- Closes the rear of a servo motor's frame, carries the rear bearing and locates the encoder. 10,000 a year.
- Datum: joint face with the frame, on the axis; rearward is plus, x right and y up seen from the output end.
- Frame: 80 mm square outside, corners relieved to 78.6 mm across; 74 mm bore, free to -3, with an O-ring in its mouth that seals on the bracket's spigot.
- Bearing 6200 (30 x 9), front at -3.5, free to slide; 194 N radial. A wave washer behind it, pressed to 1.5 mm, pushes with 80 N.
- Potted winding: 68.2 mm across, ends at -0.2; its opening is 38 mm across, down to -4.
- Encoder cover: joint at 5, 70 mm bore, with an O-ring in its mouth likewise.
- Encoder body: seats at 7.7, centres on 35.97 mm no longer than 1.2; M3 screws at x = ±27.
- Encoder hub: 12 mm nose, 17 mm flange from 9.5.
- M3 tie screws pass at (20.5, 35), M3 cover screws bite at (-20.5, 35), each four times at 90°.
- Earth terminal: M3 at (-4, 26), inside.
- Lead block: stands 39.4 above the axis; M2.5 screws at x = ±7.8, 2.1 behind the joint.
- Splashes outside.

One piece has to line up frame, bearing, cover and encoder. I die-cast it in A380 and turn the seats on both sides.

The bearing's boss is 35.4 mm across at its end and, with its draft, 35.8 mm at the mouth of the winding's opening, so it enters with 1.1 mm to spare. It leaves 2.7 mm of wall round the 30 mm seat. The seat is 10.5 mm deep, 9 for the bearing and 1.5 for the washer, over a 1.7 mm floor. The hub's nose runs in a 12.6 mm hole. Its 0.3 mm gap keeps most grease and dust from the encoder.

Spigots of 73.97 and 69.88 mm centre frame and cover. The pilot for the encoder body stands 1 mm high.

The web is 3 mm thick, thin for an M3 thread, so bosses inside raise it to 5 mm at the encoder's screws. The top is milled flat at 39.4 mm. The M2.5 holes there are blind, with 4.2 mm of thread, so no water follows the screws inside.

The model, in build123d:

```python
"""Rear bracket.

Here z = 0 is the motor's mounting face and z runs forward, to the output end: the joint face with the frame, the brief's datum, lies at z = -43.
"""

import math
from functools import cache
from build123d import *

SIDE = 80
FLAT_WIDTH = 50  # each flat side, between the corner reliefs
EDGE_RADIUS = 2.5
RELIEF_RADIUS = 39.3  # floor of the corner reliefs
RELIEF_BLEND = 4
FRAME_BACK = -43
BRACKET_BACK = -48
COVER_BACK = -65
BRACKET_DRAFT = 2
CORE_DRAFT = 3
CAST_RADIUS = 1
LEAD_IN = 0.4
SLIP, COVER_SLIP = 0.03, 0.12  # a spigot is this much under its register
BLOCK_SEAT = 39.4
M2_5 = 2.5
M3 = 3
M3_CLEAR = 3.4
LUG_FAR, LUG_NEAR = 35, 20.5
TIE_SCREWS = [(LUG_NEAR, LUG_FAR), (-LUG_FAR, LUG_NEAR), (-LUG_NEAR, -LUG_FAR), (LUG_FAR, -LUG_NEAR)]
COVER_SCREWS = [(-x, y) for x, y in TIE_SCREWS]
SPIGOT_LENGTH = 2.7
SCREW_BOSS = 7.4
REAR_OD = 30
REAR_WIDTH = 9
REAR_BEARING_FRONT = -39.5
REAR_BEARING_BACK = REAR_BEARING_FRONT - REAR_WIDTH
WAVE_WASHER_HIGH = 1.5
REAR_SEAT_FLOOR = REAR_BEARING_BACK - WAVE_WASHER_HIGH
STATOR_D = 74
BRACKET_SPIGOT_BORE = 69.4
BRACKET_FLOOR = -47.7
BRACKET_POCKET_OUT = 32.4
BEARING_BOSS_D = 35.4
COVER_REGISTER = 70
ENCODER_FACE = BRACKET_BACK - SPIGOT_LENGTH
ENCODER_PILOT_D, ENCODER_PILOT_FACE = 36, -51.7
LABYRINTH_D = 12.6
WING_SCREWS = [(-27, 0), (27, 0)]
WING_BOSS_TOP = -45.7
EARTH_SCREW = (-4, 26)
EARTH_PAD = -47.2
BLOCK_AT = -39.5
BLOCK_WIDTH = 21
BLOCK_LENGTH = 16
BLOCK_SCREW_ACROSS, BLOCK_SCREW_BACK = 7.8, 5.6  # from the lead block's middle: a screw in each of its rear corners
BLOCK_SCREWS = [(side * BLOCK_SCREW_ACROSS, BLOCK_SCREW_BACK) for side in (-1, 1)]
BLOCK_THREAD, BLOCK_DRILL = 4.2, 4.9  # blind, so that no water follows the screws into the motor
SEAT_MARGIN, SEAT_RADIUS = 0.4, 2


def level(z):
    return Plane.XY.offset(z)


def top_plane(height, z):
    """A plane over the axis that faces up: its x runs across the motor and its y rearward."""
    return Plane((0, height, z), x_dir=(1, 0, 0), z_dir=(0, 1, 0))


def half_section(*points, rounds=()):
    """A section to revolve about z, from (radius, z) corners; rounds lists (corner's number, radius)."""
    with BuildSketch(Plane.XZ) as section:
        Polygon(*points, align=None)
        for k, radius in rounds:
            fillet(section.vertices().sort_by_distance((*points[k], 0))[0], radius)
    return section.sketch


def discs(plane, diameter, centres=((0, 0),)):
    with BuildSketch(plane) as sketch:
        with Locations(*centres):
            Circle(diameter / 2)
    return sketch.sketch


def pad(plane, width, length, radius, centre=(0, 0)):
    with BuildSketch(plane) as sketch:
        with Locations(centre):
            RectangleRounded(width, length, radius)
    return sketch.sketch


def body_outline(z):
    """The square body with its four relieved corners."""
    with BuildSketch(level(z)) as outline:
        Rectangle(SIDE, FLAT_WIDTH)
        Rectangle(FLAT_WIDTH, SIDE)
        Circle(RELIEF_RADIUS)
        fillet([v for v in outline.vertices() if math.hypot(v.X, v.Y) < SIDE / 2], RELIEF_BLEND)
        fillet([v for v in outline.vertices() if max(abs(v.X), abs(v.Y)) > SIDE / 2 - 0.01], EDGE_RADIUS)
    return outline.sketch


def block_seat(height):
    """The flat under the lead block, which runs from the frame across the rear bracket."""
    return pad(top_plane(height, BLOCK_AT), BLOCK_WIDTH + 2 * SEAT_MARGIN, 2 * BLOCK_LENGTH, SEAT_RADIUS, (0, BLOCK_LENGTH / 2 - SEAT_MARGIN))


def blind_thread(diameter, pitch, thread, drilled, sink=0):
    """The solid of a blind tapped hole that runs from z = 0 toward -z and ends in the drill's point."""
    core = (diameter - pitch) / 2
    mouth = [(sink / 2, 0), (diameter / 2, (diameter - sink) / 2)] if sink else [(diameter / 2, 0)]
    with BuildPart() as hole:
        revolve(half_section((0, 0), *mouth, (diameter / 2, -thread), (core, -thread), (core, -drilled), (0, -drilled - core / math.tan(math.radians(70)))), axis=Axis.Z)
    return hole.part


@cache
def bracket_room():
    """The room behind the winding, round the bearing boss, with pads for the encoder's screws and the earth lug."""
    boss, rim = BEARING_BOSS_D / 2, BRACKET_SPIGOT_BORE / 2
    with BuildPart() as room:
        revolve(half_section(
            (boss, REAR_BEARING_FRONT), (rim + 0.05, REAR_BEARING_FRONT), (rim - 0.2, FRAME_BACK - 1), (BRACKET_POCKET_OUT, BRACKET_FLOOR), (boss + 0.5, BRACKET_FLOOR),
            rounds=[(3, CAST_RADIUS), (4, CAST_RADIUS)]), axis=Axis.Z)
        extrude(discs(level(BRACKET_FLOOR), SCREW_BOSS, WING_SCREWS), amount=WING_BOSS_TOP - BRACKET_FLOOR, taper=2 * CORE_DRAFT, mode=Mode.SUBTRACT)
        extrude(discs(level(BRACKET_FLOOR), SCREW_BOSS, [EARTH_SCREW]), amount=EARTH_PAD - BRACKET_FLOOR, taper=2 * CORE_DRAFT, mode=Mode.SUBTRACT)
    return room.part


@cache
def make_rear_bracket():
    spigot, spigot_end, cover_spigot = (STATOR_D - SLIP) / 2, FRAME_BACK + SPIGOT_LENGTH, (COVER_REGISTER - COVER_SLIP) / 2
    boss, pilot = BEARING_BOSS_D / 2, (ENCODER_PILOT_D - SLIP) / 2
    with BuildPart() as bracket:
        extrude(body_outline(BRACKET_BACK), amount=FRAME_BACK - BRACKET_BACK, taper=BRACKET_DRAFT)
        # spigots for the frame, the cover and the encoder body
        revolve(half_section(
            (0, spigot_end), (spigot - LEAD_IN, spigot_end), (spigot, spigot_end - LEAD_IN), (spigot, BRACKET_BACK), (cover_spigot, BRACKET_BACK),
            (cover_spigot, ENCODER_FACE + LEAD_IN), (cover_spigot - LEAD_IN, ENCODER_FACE), (pilot, ENCODER_FACE), (pilot, ENCODER_PILOT_FACE + 0.3),
            (pilot - 0.3, ENCODER_PILOT_FACE), (0, ENCODER_PILOT_FACE)), axis=Axis.Z)
        revolve(half_section((0, REAR_BEARING_FRONT), (boss, REAR_BEARING_FRONT), (boss + 0.1, spigot_end), (0, spigot_end)), axis=Axis.Z)
        add(bracket_room(), mode=Mode.SUBTRACT)
        # seat 30 H7 of the 6200, and the labyrinth round the encoder hub
        revolve(half_section(
            (0, REAR_BEARING_FRONT), (REAR_OD / 2 + LEAD_IN, REAR_BEARING_FRONT), (REAR_OD / 2, REAR_BEARING_FRONT - LEAD_IN), (REAR_OD / 2, REAR_SEAT_FLOOR),
            (LABYRINTH_D / 2, REAR_SEAT_FLOOR), (LABYRINTH_D / 2, ENCODER_PILOT_FACE), (0, ENCODER_PILOT_FACE)), axis=Axis.Z, mode=Mode.SUBTRACT)
        with Locations(*TIE_SCREWS):
            Hole(M3_CLEAR / 2, -COVER_BACK)
        with Locations(*COVER_SCREWS, *WING_SCREWS, EARTH_SCREW):
            Hole(M3 / 2, -COVER_BACK)
        extrude(block_seat(BLOCK_SEAT), amount=1, mode=Mode.SUBTRACT)
        with Locations(top_plane(BLOCK_SEAT, BLOCK_AT)), Locations(*BLOCK_SCREWS):
            add(blind_thread(M2_5, 0.45, BLOCK_THREAD, BLOCK_DRILL), mode=Mode.SUBTRACT)
    return bracket.part


result = make_rear_bracket()
```
